A cabinet door is held shut by a quarter-turn latch. Please design the piece on its spindle that reaches behind the frame; 240 are needed a year.

Measure from the spindle's axis. The spindle is 8 mm square, projects 3.8 mm from a round shoulder and has an M6 thread in its end. The frame's side face is 45 mm away. In it runs a vertical channel, 8.2 mm wide and 12.5 mm deep, with a front lip 4.3 mm thick. The back of that lip's edge is level with the shoulder.

The piece swings through 90 degrees into the channel. The door may still stand 2 mm proud at that moment and has to be drawn in. When shut, it must withstand a pull of 100 N at the latch.

A flat arm does this job, laser cut from 4 mm stainless 304, which needs no coating that the frame would rub off. The arm reaches 54 mm from the spindle, so it enters the channel by 9 mm and leaves 3.5 mm to the bottom.

The square hole is 8.2 mm. At 4 mm the arm is 0.2 mm thicker than the spindle's projection, so the end screw clamps the arm and does not bottom on the spindle.

A lead-in is ground on the front of the tip as three flats, each 2.5 mm deep at 20 degrees: one square to the arm, and one turned 37 degrees to either side. The arm swings in with the side of its rounded end first and meets the lip 52 mm along the arm. The middle flat alone is only 1.75 mm deep there, and with the door 2 mm out the arm would strike the lip by about 0.25 mm. The side flat has its full 2.5 mm at that point and clears the lip by 0.5 mm. It runs out along the arm's side, so there is no step to catch. With a flat on either side, the arm can swing in from above or below.

The arm is 20 mm wide, which leaves 11.8 mm beside the hole. A pull of 100 N acts at most 43 mm from that section: 4,300 N mm over 31.5 mm³ is about 140 MPa, below the yield of 304. The flats leave about 10 mm² of the arm's face on the lip; 100 N presses there with about 10 MPa, which is little for a metal frame.

The model, in CadQuery:

```python
"""Latch cam."""

import math
import cadquery as cq

SPINDLE = 8
CAM_T = 4
CAM_REACH = 54
CAM_RAMP, CAM_RAMP_ANGLE = 2.5, 20  # the lead-in that draws the door shut
CAM_ENTRY = 37  # how far the arm still has to turn when its rounded end meets the lip

ramp = CAM_RAMP / math.tan(math.radians(CAM_RAMP_ANGLE))
part = (
    cq.Workplane("XY")
    .center(10 - (CAM_REACH + 10) / 2, 0)
    .slot2D(CAM_REACH + 10, 20)
    .extrude(CAM_T)
)
part = part.cut(cq.Workplane("XY").rect(SPINDLE + 0.2, SPINDLE + 0.2).extrude(CAM_T))

# drawn from the centre of the rounded end
flat = (
    cq.Workplane("XZ")
    .polyline([(-10 - ramp, CAM_T - 2 * CAM_RAMP), (ramp - 10, CAM_T), (-10 - ramp, CAM_T)])
    .close()
    .extrude(12, both=True)
)
for turn in (-CAM_ENTRY, 0, CAM_ENTRY):
    part = part.cut(flat.rotate((0, 0, 0), (0, 0, 1), turn).translate((10 - CAM_REACH, 0, 0)))

result = part
```
